In a panelboard's 1200 A main breaker, one part must swing the contacts of all three poles together and insulate the poles from each other at 600 V, close to their arcs.

Measure from its axis with the contacts shut: x toward the load end, z toward the operator.

- Poles: 69.85 mm apart, each with three contact arms 7.94 mm thick at 8.3 mm pitch, on a 6 mm pin at x -13.5, z -6.75.
- Contact springs: one per arm, 6.5 mm across, 13 mm long, pushing its heel at x -1.5, z 6.75.
- Drive link: 6 mm pin in the middle pole at x -22.1, z 9.3.
- Bearings: 16.8 mm bores, 34.9 mm either side of the middle.
- Mechanism frame: two steel sides 2.66 mm thick, their inner faces 20.5 mm either side of the middle, each with a 16.7 mm slot that the bar passes through.
- Opening: 29.7°, onto ledges at x 15.1, z -12.9, 97.6 mm out.
- Welded contact: it must block the handle's toes at x 15.2, z -6.9, 25 mm out.

Each tip presses with 26 N at x -72. Make 4,000 a year.

Nine sprung arms have to move in step while three phases stay insulated, so I make one bar across all poles. It is pressed from glass-filled polyester (BMC), which insulates and keeps its shape near an arc.

The tips load it with 9 × 26 × 72 = 16,800 N mm. The drive pin, 24 mm from the axis, therefore carries about 700 N, and the middle fork has ears to hold it. The outer poles' share passes through round journals of 16.5 mm.

Each fork has a slot about 26 mm wide for arms that fill 24.5 mm. Round pockets behind it seat the springs. The pin holes are cored at 6.2 mm, so the middle pin slides freely through an outer fork on its way in.

Stops 19.5 mm long at both ends land on the ledges. Two cams beside the middle fork catch the handle's toes while a contact is welded shut. The forks taper 0.5° both ways from a parting at the axis.

CAD program (FreeCAD, mm):

```python
"""Main crossbar. Drawn shut. Each pole has a fork for its three arms and a pocket for each of their contact springs; the middle one has ears for the lower link.
The pins turn in cored holes, so the middle one passes freely through an outer fork on its way in."""

import FreeCAD as App
import Part
from FreeCAD import Vector
from math import cos, radians, sin, tan

INCH = 25.4
MODULE = 1.375 * INCH
DRAFT, SHUT_OFF = 0.5, 3  # degrees, on moulded walls and where mould steel shuts on steel
MOULDED_PLAY = 0.2  # of a pin in a cored hole
SIDES = (-1, 1)
CROSSBAR = (4, 0)
LINK_PIVOT = (0, 32)
ARM_PIVOT = (-5, -4.5)
UPPER_LINK = 16
LOWER_LINK = 12
JOURNAL = 5.5
HEEL, ARM_BELLY, ARM_BACK, CONTACT_SPRING_Z = 3, -9.5, 1, 4.5
LINK_SWING = 20
KNEE_KINK = 6
CAM_REACH, CAM_ANGLE, CAM_NOSE, CAM_W = 9.5, 125, 2.5, 2.6  # the crossbar's opening cams


def polar(origin, length, angle):
    """The point at this distance from origin, leaning from upright toward the load end."""
    return origin[0] + length * sin(radians(angle)), origin[1] + length * cos(radians(angle))


KNEE_ON = polar(LINK_PIVOT, -UPPER_LINK, LINK_SWING)
DRIVE_ON = polar(KNEE_ON, -LOWER_LINK, LINK_SWING + KNEE_KINK)

k, pitch, chamber = 1.5, 2 * MODULE, 30
sheet, pin, cheek, housing_w = 2.66, 6, 20.5, 17.5
arm_t, fingers = 25, (-8.3, 0, 8.3)
spring_d, spring_length = 6.5, 13
poles = (pitch, 0, -pitch)
inside = pitch + chamber
cams = [s * (cheek + sheet + 0.2 + CAM_W * k / 2) for s in SIDES]


def scaled(origin, *points):
    return [((x - origin[0]) * k, (z - origin[1]) * k) for x, z in points]


def outline(points, radius, sharp=()):
    """A polygon across Y whose corners are rounded, but for those in sharp."""
    spots = [Vector(x, 0, z) for x, z in points]
    edges, ends = [], []
    for i, corner in enumerate(spots):
        if points[i] in sharp:
            ends.append((corner, corner))
            continue
        a = (spots[i - 1] - corner).normalize()
        b = (spots[(i + 1) % len(spots)] - corner).normalize()
        half = a.getAngle(b) / 2
        start, end = corner + a * (radius / tan(half)), corner + b * (radius / tan(half))
        middle = corner + (a + b).normalize() * (radius / sin(half) - radius)
        edges.append(Part.Arc(start, middle, end).toShape())
        ends.append((start, end))
    for i in range(len(ends)):
        edges.append(Part.LineSegment(ends[i - 1][1], ends[i][0]).toShape())
    return Part.Face(Part.Wire(Part.sortEdges(edges)[0]))


def drafted(x0, x1, width, z0, z1, ys=(0,)):
    """Moulded pockets about each of ys, which narrow from z0 to z1."""
    depth, half = abs(z1 - z0), width / 2
    inset = depth * tan(radians(DRAFT))
    pockets = []
    for y in ys:
        pocket = Part.makeWedge(x0, 0, -half, inset - half, x0 + inset, x1, depth, half, half - inset, x1 - inset)
        pocket.rotate(Vector(0, 0, 0), Vector(1, 0, 0), 90 if z1 > z0 else -90)
        pocket.translate(Vector(0, y, z0))
        pockets.append(pocket)
    return pockets


def web(side, y, width, draft):
    """A moulded web with this side, which narrows both ways from the parting."""
    height, half = 15 * k, width / 2
    narrow = half - height * tan(radians(draft))
    section = [(-half, 0), (-narrow, -height), (narrow, -height), (half, 0), (narrow, height), (-narrow, height), (-half, 0)]
    lozenge = Part.Face(Part.makePolygon([Vector(-25 * k, y + v, z) for v, z in section])).extrude(Vector(50 * k, 0, 0))
    block = side.translated(Vector(0, y - half - 1, 0)).extrude(Vector(0, width + 2, 0))
    return block.common(lozenge)


def cross_hole(point, diameter, length):
    """A hole along Y through (x, z)."""
    return Part.makeCylinder(diameter / 2, length, Vector(point[0], -length / 2, point[1]), Vector(0, 1, 0))


STOP_FINGER = (13, 2.5)  # on the crossbar's ends

# The slot for a pole's three arms, from below up to their backs; arm_t is the room for all three together
slot = -25 * k, (HEEL + 1 - CROSSBAR[0]) * k, 1.02 * arm_t + 0.4 * k, ARM_BELLY * k, (ARM_BACK + 0.5) * k

arm, drive, (heel, spring_z) = scaled(CROSSBAR, ARM_PIVOT, DRIVE_ON, (HEEL, CONTACT_SPRING_Z))
rear, roof, belly = heel + spring_length + 2 * k, spring_z + spring_d / 2 + 1.8 * k, -JOURNAL * k
(reach, thick), end = (v * k for v in STOP_FINGER), inside - 0.6 - 1.5 * k
housing = [(arm[0] - 4.5 * k, -8.5 * k), (-2 * k, -8.5 * k), (3 * k, belly - 0.5 * k), (rear - 0.1 * k, -2.6 * k), (rear, 0), (rear - 0.3 * k, roof), (heel, roof)]
fork = housing + [(arm[0] - 2 * k, 5 * k), (arm[0] - 5 * k, 0)]
ears = housing + [(drive[0] + x * k, drive[1] + z * k) for x, z in ((7, 2.5), (2, 4.5), (-2, 4.5), (-4.5, 2))] + [(drive[0] - 4.8 * k, 0)]

webs = []
for y, side in zip(poles, (fork, ears, fork)):
    webs.append(web(outline(side, k, [p for p in side if not p[1]]), y, 2 * housing_w, DRAFT))

tip, nose, across = (Vector(x, 0, z) for x, z in (
    polar((0, 0), CAM_REACH * k, CAM_ANGLE),
    polar((0, 0), (CAM_REACH + CAM_NOSE) * k, CAM_ANGLE),
    polar((0, 0), CAM_NOSE * k, CAM_ANGLE + 90)))
cam = Part.Face(Part.Wire([
    Part.LineSegment(tip - across, across * -1).toShape(),
    Part.LineSegment(across * -1, across).toShape(),
    Part.LineSegment(across, tip + across).toShape(),
    Part.Arc(tip + across, nose, tip - across).toShape()]))
for y in cams:
    webs.append(web(cam, y, CAM_W * k, SHUT_OFF))

disc = Part.Face(Part.Wire(Part.makeCircle((JOURNAL + 0.5) * k, Vector(0, 0, 0), Vector(0, 1, 0))))
finger = Part.Face(Part.makePolygon([Vector(x, 0, z) for x, z in (
    (0, -thick), (reach - 0.1, -thick), (reach, 0), (reach - 0.1, thick), (0, thick), (0, -thick))]))
for s in SIDES:
    webs += [web(side, s * end, 3 * k, DRAFT) for side in (disc, finger)]

journal = Part.makeCylinder(JOURNAL * k, 2 * end, Vector(0, -end, 0), Vector(0, 1, 0))
bar = journal.multiFuse(webs).removeSplitter()

over, ear_gap = (2 * slot[4] - slot[3], slot[4]), spring_d + 1.8 + 2.06 * fingers[-1]
cuts = drafted(*slot, poles)
cuts += drafted(slot[0], 8 * k, *slot[2:4], belly + 0.5 * k, poles)
cuts += drafted(*slot[:2], max(slot[2], ear_gap), *over, poles[::2])
cuts += drafted(drive[0] + 4.2 * k, slot[1], max(slot[2], ear_gap), *over)
cuts += drafted(slot[0], drive[0] + 4.6 * k, ear_gap, *over)

# The bores of the contact springs in the crossbar, from their seats toward the line end
depth, bore = 40 * k, spring_d / 2 + 0.15
for pole in poles:
    for y in fingers:
        seat = Vector(heel + spring_length, pole + y, spring_z)
        cuts.append(Part.makeCone(bore, bore + depth * tan(radians(DRAFT)), depth, seat, Vector(-1, 0, 0)))

cuts.append(cross_hole(arm, pin + MOULDED_PLAY, 2 * (pitch + housing_w)))
cuts.append(cross_hole(drive, pin + MOULDED_PLAY, 2 * housing_w))
for tool in cuts:
    bar = bar.cut(tool)

result = bar.removeSplitter()
Part.show(result)
```
